At each end of a driverless cart robot a rubber switching edge runs round the nose on an aluminium carrier. We need the backing that holds this carrier to the frame.

Dimensions are in mm from the robot's mid-length, centreline and floor. The carrier's inner face follows a bow of radius 1,500 with its tip at y 617, then corners of radius 68, then straight sides at x ±283. Its M4 threads sit at z 35: two on the bow, 160 either side of the middle, and two on each side at y 370 and 490.

Above lies a horizontal steel tray with the same outline, underside at z 49. The frame's floor plate begins at y 336. Keep at least 15 above the floor.

If the robot drives against a wall it pushes with 1.9 kN, spread over about 300 of the bow. The floor is often wet. Quantity: 300 a year.

A U-shaped strip standing under the tray's edge does the job: the tray holds its upper edge by a weld, and the carrier is screwed on from inside. I cut the strip flat by laser with its six 4.5 mm holes, brush the edges, and roll it to the tray's outline. A straight of about 6 mm between bow and corner lets the rolls change from one radius to the other.

The strip is 29 mm high, from z 20 to the tray. The push acts 14 mm below the tray, so it bends each millimetre of strip with 1,900/300 × 14 = 89 N mm. At 3 mm thickness that is 59 MPa, well within S355.

The legs end at y 338, 2 mm short of the floor plate. Paint protects the strip from the wet.

The part in build123d (millimetres):

```python
"""Bumper rail, drawn for the front end, which points to -y: the brief's y distances are negative here."""

import math
from build123d import *

HALF, NOSE = 283, 597  # the frame's line: half width, and its tip higher up; this part's own tip is BUMPER_NOSE
BOW, BOW_ANGLE, CORNER = 1500, 8.4, 68  # the nose's bow, half its angle, and the corner radius
BOW_FLAT = (HALF - CORNER - (BOW - CORNER) * math.sin(math.radians(BOW_ANGLE))) / math.cos(math.radians(BOW_ANGLE))  # a short straight between bow and corner, for the rolls
BUMPER_NOSE = 617
BUMPER_Z = 20
BUMPER_H = 32
TRAY_T, RAIL_T = 3, 3
TRAY_Z = BUMPER_Z + BUMPER_H - TRAY_T
BUMPER_SCREW_Z, BUMPER_SCREW_X, BUMPER_SCREW_Y = 35, (-160, 160), (370, 490)
BASE_Y = 336
CLEAR = {3: 3.4, 4: 4.5, 5: 5.5, 6: 6.6, 8: 9, 12: 13.5}


def facing(point, way):
    """The place at point whose z axis runs along way."""
    return Plane(origin=point, z_dir=way).location


def corner_centre(nose=NOSE):
    a = math.radians(BOW_ANGLE)
    return Vector(HALF - CORNER, BOW - nose - (BOW - CORNER) * math.cos(a) + BOW_FLAT * math.sin(a))


def plan(out, back, nose=NOSE):
    """The front end seen from above, from y = -back to the tip, and out beyond the frame's line."""
    a = math.radians(BOW_ANGLE)
    normal, centre = Vector(math.sin(a), -math.cos(a)), corner_centre(nose)
    bow_end, corner_start = Vector(0, BOW - nose) + normal * (BOW + out), centre + normal * (CORNER + out)
    with BuildSketch() as outline:
        with BuildLine():
            ThreePointArc((-bow_end.X, bow_end.Y), (0, -nose - out), bow_end)
            for m in (1, -1):
                Line((m * bow_end.X, bow_end.Y), (m * corner_start.X, corner_start.Y))
                RadiusArc((m * corner_start.X, corner_start.Y), (m * (HALF + out), centre.Y), -m * (CORNER + out))
                Line((m * (HALF + out), centre.Y), (m * (HALF + out), -back))
            Line((-HALF - out, -back), (HALF + out, -back))
        make_face()
    return outline.sketch


def on_bow(along, z, out=0, nose=NOSE):
    """The plane that touches the bow at this distance from its middle; its normal points outward and its y up."""
    a = along / BOW
    return Plane(origin=((BOW + out) * math.sin(a), BOW - nose - (BOW + out) * math.cos(a), z), x_dir=(math.cos(a), math.sin(a), 0), z_dir=(math.sin(a), -math.cos(a), 0))


BUMPER_HOLES = [on_bow(x, BUMPER_SCREW_Z, 0, BUMPER_NOSE).location for x in BUMPER_SCREW_X] + [facing((m * HALF, -y, BUMPER_SCREW_Z), (m, 0, 0)) for m in (1, -1) for y in BUMPER_SCREW_Y]

with BuildPart() as rail:
    with BuildSketch(Plane.XY.offset(BUMPER_Z)):
        add(plan(0, BASE_Y + 2, BUMPER_NOSE))
        add(plan(-RAIL_T, BASE_Y, BUMPER_NOSE), mode=Mode.SUBTRACT)
    extrude(amount=TRAY_Z - BUMPER_Z)
    with Locations(*BUMPER_HOLES):
        Hole(CLEAR[4] / 2, RAIL_T + 1)

result = rail.part
```
